Four M10 bolts clamp the steel stalk of a control console between two fork cheeks. The stalk is a box tube, 50 mm wide across the bolts, with 5 mm walls. Without help the bolts would squeeze the tube flat. Design the piece that carries the clamping force through the tube at each bolt.

Datum: the bolt's axis, at the middle of the tube's width. The cheeks press on the tube's outer faces through thin shims, and these faces must stay flat. Each bolt pulls with 20 kN. Cables run up inside the tube and come within 15.5 mm of the axis. The vehicle takes four, so 1,600 a year.

A plain tube round each bolt is enough. It is sawn to length from S235, the stalk's own kind of steel, so it welds in without trouble.

The bore is 11 mm, clearance for M10. At 18 mm outside, the section is 159 mm² and 20 kN give 126 MPa, about half of yield. The sleeve stays 6.5 mm clear of the cables.

The length is 45 mm, not 50. The sleeve sits in holes through both walls, and each end lies 2.5 mm below the tube's face. The weld fills that recess and is dressed level, so nothing stands proud under the shims. The shims press on this weld, and it passes the force straight into the sleeve's ends. There are no other features: the holes in the stalk locate it.

CAD program (build123d, mm):

```python
"""Stalk sleeve. z runs along the bolt from one end of the sleeve; the middle of the tube's width is at z = 22.5."""

from build123d import *

ADD = Mode.ADD
CUT = Mode.SUBTRACT


def level(z):
    """Sketch in x, y; it faces up."""
    return Plane.XY.offset(z)


CLEAR = {3: 3.4, 4: 4.5, 5: 5.5, 6: 6.6, 8: 9, 10: 11, 12: 13.5, 16: 17.5}
SLEEVE_D = 18
SLEEVE_L = 45


def discs(plane, spots, d):
    with BuildSketch(plane) as sketch:
        with Locations(*spots):
            Circle(d / 2)
    return sketch.sketch


def rods(plane, spots, d, height, mode=ADD):
    extrude(discs(plane, spots, d), height, mode=mode)


def rod(d, z0, z1, mode=ADD):
    rods(level(z0), [(0, 0)], d, z1 - z0, mode)


bore = CLEAR[10]
d = SLEEVE_D
height = SLEEVE_L
z = 0

with BuildPart() as part:
    rod(d, z, z + height)
    rod(bore, z, z + height, CUT)

result = part.part
```
